- One half of the U-shaped insulating case of a current transformer that slips over a busbar. The halves meet at mid-depth, z = 0. Origin: middle of the open end, y toward the closed end.
- Bar opening: 81 mm wide, 121 long.
- Inside: a U-core of 14.5 × 20 section, legs at x = ±56.25, back at y = 140.5; bobbins with 26 × 31.4 flanges, y = 2.8 to 118.8.
- A yoke, 146 wide and 37 deep, closes the end. 5 mm pins at x = ±64.5, y = −17.5 hold it, with 265 N per pin on each half. The yoke's own core, also 14.5 × 20, enters through the leg mouths and meets the U-core at y = 6, where springs in the yoke press it with 45 to 60 N in all.
- M5 screws in DIN 934 nuts press on the bar from either leg or the closed end, 500 N each.
- Two terminals at x = ±18, seats at y = 151.5, necks 14 × 8, under a clip-on cover sealed by wire.
- Bar at 70 °C; UL 94 V-0.
- 40,000 a year.

Both halves can come from one tool if the seam suits its own twin, so the right side carries a 1.1 mm welding lip and the left a rebate. I mould it in PC-ABS V0 with 2.4 mm walls. Each leg is 32.5 mm wide, so 27.7 remains inside at the seam for the 26 mm flanges.

The pins go through lugs that reach into the yoke. Each eye is 9 mm across and 4.2 thick round a 5.3 hole, so 265 N gives 265 / (3.7 × 4.2) = 17 MPa.

Seven bosses hold the clamp nuts in slots of 8.6 × 4.6 mm, which stop them turning. The slots open outward, and tapered blades form the screw passages from inside, so the tool pulls straight. Gussets back the leg bosses; two inner ribs stand under the end boss.

Notched ribs cradle the core, and small crush ribs take up its tolerance. The terminal slots are half in each shell, so closing the case traps the necks.

The part in build123d (millimetres):

```python
"""Body shell."""

from functools import cache
from math import acos, atan2, cos, hypot, radians, sin, tan
from build123d import *

WIDTH, DEPTH = 146, 37
BODY_L = 149
WINDOW_W, WINDOW_L = 81, 121  # CT window 80, for flat bars to 80 wide lying across it, or to 120 wide lying along it
CORNER_R, WINDOW_R, EDGE_R, END_R = 5, 0.6, 1.5, 0.8
WALL, YOKE_FACE = 2.4, 3
DRAFT, FINE_DRAFT, SHUT_DRAFT = 1, 0.5, 3
PLAY, FIT = 0.1, 0.3  # PLAY between mouldings; FIT round what slides or is only laid in
BORDER, GROOVE_W, GROOVE_D = 2.3, 2, 0.4
FIELD_W, FIELD_L, FIELD_X, FIELD_IN = 8, 5.5, 21, 6.5  # sunk fields for the terminal marks
POLE_W, POLE_L = 10, 6  # and for the polarity mark
LIP_W, LIP_H = 1.1, 1.5  # step for ultrasonic welding
DIRECTOR_W, DIRECTOR_H = 0.7, 0.3  # energy director of 90 degrees, drawn as moulded: so much of it melts on the rebate's floor
RIB, RIB_GAP = 1.4, 4  # the leads pass between the ribs of the two shells
CRADLE_X = 33
BEAM_X, BEAM_T = 5.2, 2  # ribs under the side walls of an end boss
CRUSH_L, CRUSH_T, CRUSH_H = 3, 1, 0.5  # crush ribs
FACE = DEPTH / 2
SLOPE = tan(radians(DRAFT))
BOSS_H, BOSS_SET = 10, 3.7
BOSS_W, BOSS_T, GUSSET_L, GUSSET_T = 14, 9.4, 20, 2
END_BOSS_W, END_BOSS_T, END_BOSS_TOP, ROOT_BLEND = 12.6, 10.5, 8.5, 0.6
BOSS_Y = (20, 60, 100)
SLOT_W, SLOT_T, SLOT_Y = 8.6, 4.6, 1.9
SLOT_FLOOR = 0.4  # lifts the nut, so that the screw's head and cap clear the case
PASSAGE_W, PASSAGE_H = 5.4, 7.6
LAND_W, LAND_H, LAND_Y = 7.6, 8.6, 9.7  # raised round the passage, between the gussets
BUILD = 14.5
STRIP = 20
SWELL = 0.6  # a wound core comes up to so much larger in build and width
CORE_IN = 49
CORE_X = CORE_IN + BUILD / 2
CORE_BACK = 140.5
MOUTH_W, MOUTH_H = 16.6, 22
PIN_X, PIN_Y, PIN_HOLE = 64.5, 17.5, 5.3
LUG_IN, LUG_OUT, LUG_KNEE = 49, 70, 6
LUG_Z, LUG_T, EYE_D, EYE_H = 12.8, 2.4, 9, 1.8
LUG_RIB_X, LUG_RIB_W, LUG_RIB_L, LUG_RIB_H, LUG_TAIL_H = 66.4, 3, 11, 3.2, 1.2
LUG_GUSSET_L, LUG_GUSSET_H = 4.5, 1.6
POCKET_IN = 48.5
BOBBIN_Y = 2.8
BOBBIN_L = 116
FLANGE_H = 31.4
SHEET_T = 0.35
PAD_W, PAD_H, PAD_Z = 54, 2.5, 16.5
PAD_Y = BODY_L + PAD_H
TERMINAL_X = 18
HOOD_W = 22
HOOD_D = 31.5
COVER_T = 1.4
BRIDGE_H = 7
LATCH_W = 8
BARB = 0.7
BARB_H = 1.4
LATCH_X = TERMINAL_X - HOOD_W / 2
BARRIER_T, BARRIER_H = 1.6, 4.5
SEAL_W, SEAL_T, SEAL_HOLE = 6, 2, 2  # eye for a seal wire
TERMINAL_W = 14
NECK_W = 8


def drafted(sketch, z0, z1, mode=Mode.ADD, draft=DRAFT):
    """The sketch at height z0, narrowing toward z1."""
    solid = extrude(sketch, abs(z1 - z0), dir=(0, 0, 1), taper=draft, mode=Mode.PRIVATE)
    solid = Pos(0, 0, z0) * (solid if z1 > z0 else solid.mirror(Plane.XY))
    if mode != Mode.PRIVATE:
        add(solid, mode=mode)
    return solid


def rect(x, y, w, l, r=0):
    """A rectangle about (x, y), with corners of radius r."""
    with BuildSketch(mode=Mode.PRIVATE) as sketch:
        with Locations((x, y)):
            RectangleRounded(w, l, r) if r else Rectangle(w, l)
    return sketch.sketch


def span(x0, x1, y0, y1):
    return rect((x0 + x1) / 2, (y0 + y1) / 2, abs(x1 - x0), abs(y1 - y0))


def prism(plane, points, width, mode=Mode.ADD):
    """An outline on the plane, extruded evenly to both sides."""
    with BuildSketch(plane, mode=Mode.PRIVATE) as sketch:
        Polygon(*points, align=None)
    return extrude(sketch.sketch, width / 2, both=True, mode=mode)


def window(end, grow):
    """The busbar window, which ends at y = end, grown all round."""
    return rect(0, end - WINDOW_L, WINDOW_W + 2 * grow, 2 * (WINDOW_L + grow), WINDOW_R + grow)


def plan(length, end, inset, start):
    """A shell's outline, inset and cut off at y = start; its window, if any, reaches y = end."""
    outline = rect(0, 0, WIDTH - 2 * inset, 2 * (length - inset), CORNER_R - inset)
    return (outline - window(end, inset) if end else outline) & span(-WIDTH, WIDTH, start, length)


def arch(width, z0, z1, y0, y1):
    """A round-topped opening along y, with drafted flanks."""
    r = width / 2
    foot = r + (z1 - r - z0) * SLOPE
    with BuildPart(mode=Mode.PRIVATE) as opening:
        with BuildSketch(Plane.XZ.offset(-y0)):
            with BuildLine():
                flanks = Polyline((-r, z1 - r), (-foot, z0), (foot, z0), (r, z1 - r))
                ThreePointArc(flanks @ 0, (0, z1), flanks @ 1)
            make_face()
        extrude(amount=y1 - y0, dir=(0, 1, 0))
    return opening.part


@cache
def passages(back):
    """The screw's way through both walls of a boss, moulded by tapered blades from inside the shell."""
    root = -YOKE_FACE - 0.5
    lean = (PASSAGE_H - root) * tan(radians(SHUT_DRAFT))
    way = arch(PASSAGE_W, root, PASSAGE_H, -1, back + 1)
    return [way & prism(Plane.YZ, [(y0 - lean, root), (y1 + lean, root), (y1, PASSAGE_H), (y0, PASSAGE_H)], BOSS_W, Mode.PRIVATE)
            for y0, y1 in ((0, SLOT_Y + 0.2), (SLOT_Y + SLOT_T - 0.2, back))]


@cache
def boss(width, foot, top, gussets):
    """A nut holder whose front, y = 0, looks at the window, and whose back slopes from foot to top."""
    with BuildPart(mode=Mode.PRIVATE) as holder:
        drafted(rect(0, foot / 2, width, foot), -GROOVE_D, BOSS_H)
        if not gussets:
            x = width / 2 + ROOT_BLEND  # a blend at the root of each side wall
            prism(Plane.XZ.offset(-foot / 2), [(-x - GROOVE_D, -GROOVE_D), (x + GROOVE_D, -GROOVE_D), (0, x)], foot - 2 * ROOT_BLEND)
        prism(Plane.YZ, [(foot - 0.1, 0), (foot + 1, 0), (foot + 1, BOSS_H), (top, BOSS_H)], width, Mode.SUBTRACT)
        if gussets:
            drafted(span(GUSSET_T - width / 2, width / 2 - GUSSET_T, top - 0.3, foot + 1), BOSS_H, 0, Mode.SUBTRACT)
            drafted(span(-LAND_W / 2, LAND_W / 2, top - 1, LAND_Y), 0, LAND_H)
        drafted(rect(0, SLOT_Y + SLOT_T / 2, SLOT_W, SLOT_T), BOSS_H, SLOT_FLOOR, Mode.SUBTRACT)
    return holder.part


LEG_BOSSES = [Location((s * (WINDOW_W / 2 + BOSS_SET), y, FACE), -90 * s) for s in (-1, 1) for y in BOSS_Y]


def boss_passages(end):
    """The passages of all bosses on a shell."""
    places = [(Pos(0, end + BOSS_SET, FACE), END_BOSS_T - FIT)] + [(place, LAND_Y) for place in LEG_BOSSES if end]
    return [place * passage for place, back in places for passage in passages(back)]


def room(length, end, face):
    """The inside of a shell whose broad wall is face thick."""
    with BuildPart(mode=Mode.PRIVATE) as inside:
        drafted(plan(length, end, WALL, WALL), 0, FACE - face)
        fillet([e for e in inside.edges().group_by(Axis.Z)[-1] if e.center().Y > 2 * WALL], WALL / 4)
    return inside.part


def step(length, end, play):
    """The band of the welding step, which leaves out the openings for core and terminals."""
    inset = WALL - LIP_W - play
    band = plan(length, end, inset, inset) - plan(length, end, WALL + play, WALL + play)
    gaps = [span(s * (POCKET_IN - 2 + play), s * WIDTH, -1, 2 * WALL - play) for s in (-1, 1)]
    band = band - gaps - rect(0, BODY_L, PAD_W + 2 - 2 * play, 4 * WALL)
    pad = rect(0, PAD_Y - WALL + LIP_W / 2, 2 * (TERMINAL_X - 1 + play) - TERMINAL_W, LIP_W + 2 * play)
    return band + pad if end else band


def lip(length, end):
    """The step's lip, on the right half, with the energy director along its tip."""
    right = span(PLAY, WIDTH, 0, length + PAD_H)
    with BuildPart(mode=Mode.PRIVATE) as part:
        extrude(step(length, end, (DIRECTOR_W - LIP_W) / 2) & Pos(FIT, 0) * right, LIP_H + PLAY + DIRECTOR_H, dir=(0, 0, -1))
        chamfer(part.edges().group_by(Axis.Z)[0], DIRECTOR_H)
        extrude(step(length, end, 0) & right, LIP_H, dir=(0, 0, -1))
    return part.part


def rebate(length, end):
    """The step's rebate, on the left half, so that two like shells nest."""
    return extrude(step(length, end, PLAY) & span(-WIDTH, 0, 0, length + PAD_H), LIP_H + PLAY, dir=(0, 0, 1), mode=Mode.PRIVATE)


def case(length, end, face):
    """What the shells of body and yoke share."""
    with BuildPart(mode=Mode.PRIVATE) as shell:
        drafted(plan(length, end, 0, -10), 0, FACE)
        fillet([e for e in shell.edges().group_by(Axis.Z)[-1] if e.center().Y > 0], EDGE_R)
        split(bisect_by=Plane((0, 0, 0), z_dir=(0, 1, -SLOPE)))
        fillet([e for e in shell.edges() if e.bounding_box().max.Y < 1 and e.center().Z > 1], END_R)
        # Shallow grooves along the outside and round the window
        grooves = plan(length, 0, BORDER, -1) - plan(length, 0, BORDER + GROOVE_W, -1)
        grooves += (window(end, BORDER + GROOVE_W) - window(end, BORDER)) & span(-WIDTH, WIDTH, -1, length)
        extrude(Pos(0, 0, FACE) * (grooves - rect(0, BODY_L, PAD_W, 12)), GROOVE_D, dir=(0, 0, -1), mode=Mode.SUBTRACT)
        drafted(rect(0, length - FIELD_IN, POLE_W, POLE_L), FACE, FACE - GROOVE_D, Mode.SUBTRACT)
        add(Pos(0, end + BOSS_SET, FACE) * boss(END_BOSS_W, END_BOSS_T, END_BOSS_TOP, False))
        add(room(length, end, face), mode=Mode.SUBTRACT)
    return shell.part


def tangent(x, y, side):
    """Where the line from (x, y) touches the eye of the right lug."""
    a = atan2(y + PIN_Y, x - PIN_X) + side * acos(EYE_D / 2 / hypot(x - PIN_X, y + PIN_Y))
    return PIN_X + EYE_D / 2 * cos(a), EYE_D / 2 * sin(a) - PIN_Y


def lug():
    """The right lug: a plate with an eye, a rib along its outer side that runs low into the eye, and a gusset at its root."""
    with BuildPart(mode=Mode.PRIVATE) as part:
        with BuildSketch(Plane.XY.offset(LUG_Z)):
            with BuildLine():
                edge = Polyline(tangent(LUG_OUT, 1, -1), (LUG_OUT, 1), (LUG_IN, 1), (LUG_IN, -LUG_KNEE), tangent(LUG_IN, -LUG_KNEE, 1))
                ThreePointArc(edge @ 1, (PIN_X, -PIN_Y - EYE_D / 2), edge @ 0)
            make_face()
        extrude(amount=LUG_T, dir=(0, 0, 1))
        with Locations((PIN_X, -PIN_Y, LUG_Z - EYE_H / 2)):
            Cone(EYE_D / 2 - EYE_H * SLOPE, EYE_D / 2, EYE_H)
        drafted(rect(LUG_RIB_X, 1 - LUG_RIB_L / 2, LUG_RIB_W, LUG_RIB_L), LUG_Z, LUG_Z - LUG_RIB_H)
        fillet(part.edges().group_by(Axis.Z)[0].sort_by(Axis.Y)[0], LUG_RIB_H - 0.5)
        drafted(rect(LUG_RIB_X, -PIN_Y / 2, LUG_RIB_W - 2 * PLAY, PIN_Y), LUG_Z, LUG_Z - LUG_TAIL_H)
        prism(Plane.YZ.offset(CORE_X), [(1, LUG_Z), (-LUG_GUSSET_L, LUG_Z), (0, LUG_Z - LUG_GUSSET_H), (1, LUG_Z - LUG_GUSSET_H)], LUG_RIB_W)
        with Locations((PIN_X, -PIN_Y, LUG_Z)):
            Cylinder(PIN_HOLE / 2, 2 * EYE_H + 2 * LUG_T, mode=Mode.SUBTRACT)
    return part.part


def body_openings():
    """The hollow behind the pad, the leg mouths and the terminals' seats."""
    cuts = [drafted(rect(0, PAD_Y - WALL - 2, 2 * TERMINAL_X + TERMINAL_W + 1, 4), 0, PAD_Z - WALL, Mode.PRIVATE)]
    for s in (-1, 1):
        cuts.append(drafted(rect(s * CORE_X, 0, MOUTH_W, 4 * WALL), 0, MOUTH_H / 2, Mode.PRIVATE))
        # A shallow relief lets the steel under each lug draw out
        cuts.append(drafted(span(s * (LUG_IN - 1.5), s * (LUG_OUT + 0.5), -PIN_Y - EYE_D, 0.5), 0, LUG_Z, Mode.PRIVATE))
        cuts.append(drafted(rect(s * TERMINAL_X, PAD_Y, TERMINAL_W + FIT, 3 * WALL), 0, NECK_W / 2 + PLAY, Mode.PRIVATE))
    return cuts


ceiling, floor = FACE - WALL, STRIP / 2 + CRUSH_H
with BuildPart() as shell:
    add(case(BODY_L, WINDOW_L, WALL))
    drafted(span(-PAD_W / 2, PAD_W / 2, BODY_L - 1, PAD_Y), 0, PAD_Z)
    add(body_openings(), mode=Mode.SUBTRACT)
    add([lug(), lug().mirror(Plane.YZ)])
    add([place * boss(BOSS_W, GUSSET_L, BOSS_T, True) for place in LEG_BOSSES])
    add(boss_passages(WINDOW_L), mode=Mode.SUBTRACT)
    for s in (-1, 1):
        drafted(rect(s * FIELD_X, BODY_L - FIELD_IN, FIELD_W, FIELD_L), FACE, FACE - GROOVE_D, Mode.SUBTRACT)
        # Barriers between the terminals, with a bead for the cover's barbs
        x = LATCH_X - PLAY
        drafted(span(s * (x - BARB - BARRIER_T), s * (x - BARB), PAD_Y - 1, PAD_Y + BARRIER_H), 0, HOOD_D / 2 - COVER_T - 2 * PLAY, draft=FINE_DRAFT)
        drafted(span(s * (x - 1), s * x, PAD_Y + BARB_H + BARB, PAD_Y + BARRIER_H - 0.5), 0, LATCH_W / 2 - 1)
        # A cradle round each core leg, which also stops the bobbin
        y = BOBBIN_Y + BOBBIN_L + 2 * FIT + RIB / 2
        drafted(rect(s * (WIDTH + WINDOW_W) / 4, y, (WIDTH - WINDOW_W) / 2 - WALL, RIB), ceiling, RIB_GAP, draft=FINE_DRAFT)
        drafted(rect(s * CORE_X, y, BUILD + SWELL + FIT, 2 * RIB), RIB_GAP, floor, Mode.SUBTRACT, FINE_DRAFT)
        # Cradles take the springs' thrust from the core's back, and beams carry the end boss
        for x, thick, wall, back in ((CRADLE_X, RIB, BODY_L, PLAY), (BEAM_X, BEAM_T, PAD_Y, SHEET_T + FIT)):
            drafted(span(s * x - thick / 2, s * x + thick / 2, WINDOW_L + WALL / 2, wall - WALL / 2), ceiling, RIB_GAP, draft=FINE_DRAFT)
            drafted(span(s * x - thick, s * x + thick, CORE_BACK - BUILD - SWELL - PLAY, CORE_BACK + back), RIB_GAP, floor, Mode.SUBTRACT, FINE_DRAFT)
        # Crush ribs nip the core and the bobbins' front flanges as the seam closes
        drafted(rect(s * CORE_X, y, CRUSH_L, CRUSH_T), floor, STRIP / 2, draft=30)
        drafted(rect(s * CRADLE_X, CORE_BACK - BUILD / 2, CRUSH_T, CRUSH_L), floor, STRIP / 2, draft=30)
        drafted(rect(s * CORE_X, BOBBIN_Y + CRUSH_L / 2 - PLAY, CRUSH_T, CRUSH_L), ceiling, FLANGE_H / 2, draft=30)
    # The seal wire goes through this eye, just above the cover's bridge
    eye = PAD_Y + BRIDGE_H + FIT + SEAL_HOLE / 2
    with BuildSketch(mode=Mode.PRIVATE) as tab:
        add(span(-SEAL_W / 2, SEAL_W / 2, PAD_Y - 1, eye))
        with Locations((0, eye)):
            Circle(SEAL_W / 2)
    drafted(tab.sketch, 0, SEAL_T)
    with Locations((0, eye, SEAL_T)):
        Hole(SEAL_HOLE / 2)
    add(rebate(BODY_L, WINDOW_L), mode=Mode.SUBTRACT)
    add(lip(BODY_L, WINDOW_L))

result = shell.part
```
